- One rocking bar lets any of three overload trips, or a leakage solenoid, release a breaker's sear.
- Datum: its 3.5 mm pivot pin at the middle pole; x right, y to the supply end, z out of the panel.
- Frames' inner faces: x ±10.2. Their windows, z -7.4 to -3.1, let the bar through; the left one stops it, and the right one is open toward -y to let it in, finger and all. It hangs 12° toward -y at rest and can turn 22°.
- Armature tails, 6.6 wide, push toward +y at x -29, 0 and 29, about 5 below the pin.
- Sear: on the same pin, x -10.1 to -8.9. The bar pushes its tail toward +y and frees it after 8°.
- Springs fill the pin to x ±6.5.
- Solenoid rod, 2.4 mm: x 25, z 5.5, end at y 3.8; it moves 2.8 toward -y.
- Poles are live at 380 V. Trips push with a few newtons.
- 100,000 a year.

The bar touches parts of three live poles, so it must insulate, and it must be stiff enough to pass on a few newtons. Flame-retardant PBT with 30% glass does both, and moulding makes bar, ears and finger in one piece.

The bar is 3 mm square and 65 mm long. It ends at x ±32.5, just past the outer tails' edges at 32.3.

Two ears, 1.8 mm thick, hang it on the pin outside the springs. Their 3.7 mm holes leave 0.2 mm of play. Pushed at the right pole, 19 mm beyond the nearer ear, the bar would waste about 0.3 mm tilting in them. That pole is also furthest from the sear, so its end carries a pad 0.3 mm proud.

A finger rises 8 mm above the pin to meet the solenoid rod, whose upper edge is at 6.7. The sear is free after about 1.8 mm of the rod's 2.8 mm stroke.

The part in FreeCAD (millimetres):

```python
"""Trip bar. Hangs on its pin by two ears, the left one beside the sear.
Drawn hanging straight down; at rest it is turned 12° about the pin, toward -y."""

import FreeCAD as App
import Part
from FreeCAD import Vector

PLAY = 0.1
PITCH = 29
BAYS = [(k - 1.5) * PITCH for k in range(4)]
CENTRE = BAYS[2]
BAR_SIDE = 3
BAR_ARM = 5.2
BAR_END = 3.5
BAR_PAD = 0.3
STAY_D = 3.5
LATCH_T = 1.2
FRAME_X = 10.2
SOLENOID = Vector(39.5, 156.5, 48.5)


def rod(l, w, h, corner):
    """A box from its low corner, with its four edges along X rounded."""
    box = Part.makeBox(l, w, h, corner)
    return box.makeFillet(1, [e for e in box.Edges if e.BoundBox.XLength > l / 2])


def ear(start, t, corners, r):
    """A side-view plate, t thick along X from start, with rounded upper corners and a pin hole."""
    points = [Vector(start, y, z) for y, z in corners]
    plate = Part.Face(Part.makePolygon(points + points[:1])).extrude(Vector(t, 0, 0))
    upper = [e for e in plate.Edges if e.BoundBox.XLength > t / 2 and e.CenterOfMass.z > -BAR_ARM / 2]
    plate = plate.makeFillet(r, upper)
    return plate.cut(Part.makeCylinder(STAY_D / 2 + PLAY, t, Vector(start, 0, 0), Vector(1, 0, 0)))


x, t, neck = FRAME_X - PLAY, 1.8, BAR_SIDE / 2
bottom = -BAR_ARM - BAR_SIDE / 2
bar = rod(2 * (PITCH + BAR_END), BAR_SIDE, BAR_SIDE, Vector(-PITCH - BAR_END, -neck, bottom))

# A pad for the armature furthest from the sear makes up the ears' play
pad = rod(2 * BAR_END, BAR_SIDE + BAR_PAD, BAR_SIDE, Vector(PITCH - BAR_END, -neck - BAR_PAD, bottom))

corners = [(-neck, -BAR_ARM), (neck, -BAR_ARM), (3.2, 0), (2.2, 3.1), (-2.2, 3.1), (-3.2, 0)]
ears = [ear(start, t, corners, 2) for start in (LATCH_T + PLAY - x, x - t)]

# finger for the solenoid
finger = Part.makeBox(5, BAR_SIDE, 8 + BAR_ARM, Vector(SOLENOID.x - CENTRE - 5 / 2, -neck, -BAR_ARM))

result = bar.fuse(pad).removeSplitter().multiFuse(ears + [finger]).removeSplitter()
Part.show(result)
```
